Disc springs keep a piezo stack under compression. This screw sets them, and the springs must be free to swing with the lever that carries them.

Requirements, measured from the inner face of the yoke's end wall:
- Thread: M6 x 0.75, right through the wall, which is 3.8 mm thick.
- Contact: a hardened flat cap, 5 mm across, whose face ends up level with the wall's inner face. It rocks by a few milliradians.
- Travel: the spring column closes from 4.2 to 3.54 mm, where it gives 260 N.
- Access: from outside the wall only, and nothing may stand proud there.
- 200 a year.

A flat tip would hold the cap square and shear the springs each time the lever swings. The tip is therefore a dome of R10, on which the cap rocks. Under 260 N the contact is about 0.26 mm in radius, and its peak pressure is 3 x 260 / (2π x 0.26²) = 1840 MPa. That calls for hardened steel: 420, turned, then hardened to 48 HRC.

The fine thread makes the setting easy to feel. Closing the springs by 0.66 mm takes 0.66 / 0.75 = 0.88 of a turn.

At 3.5 mm long the screw finishes just below the wall's outer face. A head won't fit, so a 3 mm hexagon is broached 1.7 mm deep into the outer end before hardening. Its pilot hole stops 1.4 mm short of the tip. A 0.8 mm chamfer starts the thread.

The model, in CadQuery:

```python
"""Preload screw. Its domed tip is the cap's pivot. Seven eighths of a turn from snug give the preload."""

import math
import cadquery as cq

M6_FINE = (6, 0.75, 5.25, 6.6)
PRELOAD_L, PRELOAD_TIP_R, PRELOAD_LEAD, PRELOAD_KEY, PRELOAD_KEY_DEPTH, PRELOAD_HOLE_DEPTH = 3.5, 10, 0.8, 3, 1.7, 2.1

tip = cq.Workplane("XZ", origin=(0, 0, -PRELOAD_TIP_R)).sphere(PRELOAD_TIP_R)
key = (
    cq.Workplane("XY", origin=(0, 0, -PRELOAD_L))
    .polygon(6, PRELOAD_KEY / math.cos(math.radians(30)))
    .extrude(PRELOAD_KEY_DEPTH)
)

screw = (
    cq.Workplane("XY")
    .circle(M6_FINE[0] / 2)
    .extrude(-PRELOAD_L)
    .faces(">Z")
    .edges()
    .chamfer(PRELOAD_LEAD)
    .intersect(tip)
    .faces("<Z")
    .workplane(origin=(0, 0, 0))
    .hole(PRELOAD_KEY, PRELOAD_HOLE_DEPTH)
    .cut(key)
)

result = screw
```
